Every wheel of a small flying car turns on its own short axle, which sticks out of the frame on one side. The same part serves driven and free wheels. Distances are in mm from the inboard face of the inner bearing, outward.

- Bearings: plain plastic bores from 0 to 1.8 and from 7.8 to 9.6; 1.6 across at the front, 1.7 at the rear.
- Driven wheels only: a gear with a 1.44 bore sits from 1.95 to 7.65.
- Wheel: a 1.48 blind bore from 9.9 to 14.85; its floor must meet the axle's end.
- The axle goes in from inboard and must not pull out through the bearings. From its place it should be free to move outward by about 0.15.
- Load: 10 N across the axle at 14.3; 12 mN m at stall, at up to 475 rpm.
- 400,000 a year, for dry indoor and outdoor use.

The bores leave room for a 1.5 mm shank: 0.1 mm of play in the front bearings, and a press fit in gear and wheel. In bending, the 10 N acts 5.6 mm outside the middle of the outer bearing. That gives 10 × 5.6 / 0.33 = 170 MPa, which drawn C10C wire carries.

A retaining clip would be one more tiny piece to fit by hand. I form a head instead, 2.6 mm across and 0.6 mm thick, which can't pass the bearing. It takes about 1.1 diameters of wire, so one blow makes it, and at 400,000 a year heading wastes no material as turning would.

The shank is 15 mm long under the head. With its tip at 14.85 the head stands 0.15 mm off the bearing, which is the free movement asked for. A small cone at the tip leads it into the bores. Nickel plating keeps off rust.

A smooth shank can't be trusted to turn the wheel. It is only 0.02 mm larger than the wheel's bore, and ordinary tolerances on wire and moulding can use that up, so the wheel may slip under the 12 mN m. I therefore roll two straight knurls of 24 ridges, 1.55 mm across the crests when plated and 1.45 across the roots, from 3 to 7 and from 10.6 to 14.4 mm under the head. They bite into gear and wheel, pass through the 1.6 bores and leave the shank smooth where it runs in the bearings. The crests are 0.07 mm larger than the wheel's bore, so they still bite when tolerances have used up the 0.02.

On its way in, the wheel's knurl passes through the gear and cuts grooves in its bore. One pass of the dies rolls both knurls with their ridges in line, so the gear's knurl follows into the same grooves and locks there.

CAD program (build123d, mm):

```python
"""Axle. z = 0 is the underside of the head, 0.15 inboard of the inner bearing's face; +z points outward."""

from build123d import *

AXLE_D = 1.5
AXLE_L = 15
AXLE_HEAD = (2.6, 0.6)
KNURLS = ((3, 7), (10.6, 14.4))  # for the gear and for the wheel, from the head
KNURL_D, RIDGES = (1.55, 1.45), 24  # across the crests and the roots, when plated


def outline(points, radius=0):
    """A polygon as a face, with round corners."""
    face = Face(Wire.make_polygon([(*p, 0) for p in points]))
    face = face if face.normal_at().Z > 0 else -face
    return face.fillet_2d(radius, face.vertices()) if radius else face


def axle_profile():
    """Radius and length, from the middle of the head round to the middle of the tip."""
    head_d, head_h = AXLE_HEAD
    r = AXLE_D / 2
    return [(0, -head_h), (head_d / 2 - 0.2, -head_h), (head_d / 2, 0.2 - head_h), (head_d / 2, 0), (r, 0), (r, AXLE_L - 0.3), (r - 0.15, AXLE_L), (0, AXLE_L)]


def knurl_section():
    """Straight ridges, raised from the metal of the grooves between them. Both knurls' ridges are in line."""
    points = [Vector(KNURL_D[k % 2] / 2, 0).rotate(Axis.Z, 180 * k / RIDGES) for k in range(2 * RIDGES)]
    return outline([(p.X, p.Y) for p in points])


with BuildPart() as axle:
    with BuildSketch(Plane.XZ):
        add(outline(axle_profile()))
    revolve(axis=Axis.Z)
    # each knurl takes the place of a length of round shank
    for start, end in KNURLS:
        with Locations((0, 0, (start + end) / 2)):
            Cylinder(AXLE_D, end - start, mode=Mode.SUBTRACT)
        with BuildSketch(Plane.XY.offset(start)):
            add(knurl_section())
        extrude(amount=end - start)

result = axle.part
```
